An arm support is set to the user's weight by moving the lower anchor of its spring up and down inside a post. The part wanted is the travelling nut, 200 a year. Take the anchor pin's height as zero.

- It slides in a 13 mm aluminium bore and is driven by an M5 screw on the axis.
- It carries a lug, a steel bar 8 mm wide and 12 mm high with 2.5 mm corner radii. The bar lies from -5 to +7 mm, enters from the rear and ends 4 mm past the axis. The screw passes through it.
- The anchor pin is 20 mm behind the axis. The spring pulls it up with up to 145 N; a damper can push it down with 330 N.
- At the ends of travel, other parts stand 9.2 mm below and 17 mm above zero.
- The screw is turned by hand, under load, and the nut must not jam.

The offset load tries to tip the nut: 330 N x 20 mm = 6.6 N m. Length resists that, so the nut fills most of the room, from -8.5 to +16.5 mm. At 12.9 mm across it has 0.1 mm of play in the bore.

The lug goes through a milled window, 8.1 x 12.1 mm, and the screw then locks it in. The window leaves two slivers of wall, 33.5 mm² together, with a section modulus of 35 mm³. Even if one section took the whole moment, it would see 6.6 N m / 35 mm³ = 190 MPa. That is too near the yield of 6061, so the nut is turned from quenched and tempered 42CrMo4. It is blackened, and greased to slide in the aluminium.

The thread lies above the window, 9.4 mm long. Below, the bore opens to 5.3 mm and the screw only passes through. The window's corners are 2.2 mm, inside the lug's 2.5 mm, so the lug seats on its flats.

The model, in build123d:

```python
"""Tension nut. Origin level with the lower anchor pin. Its two sides, beside the lug's window, bear 120 MPa when the damper works hardest."""

from build123d import *

EDGE = 0.5  # chamfer on handled edges
POST_BORE = 13
ROD_D = 5
ROD_PLAY = 0.3
LUG_T, LUG_H, LUG_BOSS = 8, 12, 5  # flat bar; the radius round its pin, which lies that far above the underside
WINDOW_CORNER = 2.2
NUT_PLAY = 0.1
NUT_BELOW = 8.5
NUT_ABOVE = 16.5
UP = (Align.CENTER, Align.CENTER, Align.MIN)
CUT = Mode.SUBTRACT

with BuildPart() as nut:
    with Locations((0, 0, -NUT_BELOW)):
        Cylinder((POST_BORE - NUT_PLAY) / 2, NUT_BELOW + NUT_ABOVE, align=UP)
    chamfer(nut.faces().filter_by(Axis.Z).edges(), EDGE)
    Hole(ROD_D / 2)
    with Locations((0, 0, -NUT_BELOW)):
        Cylinder((ROD_D + ROD_PLAY) / 2, NUT_BELOW, align=UP, mode=CUT)
    with BuildSketch(Plane.YZ):
        with Locations((0, LUG_H / 2 - LUG_BOSS)):
            RectangleRounded(LUG_T + NUT_PLAY, LUG_H + NUT_PLAY, WINDOW_CORNER)
    extrude(amount=POST_BORE, both=True, mode=CUT)

result = nut.part
```
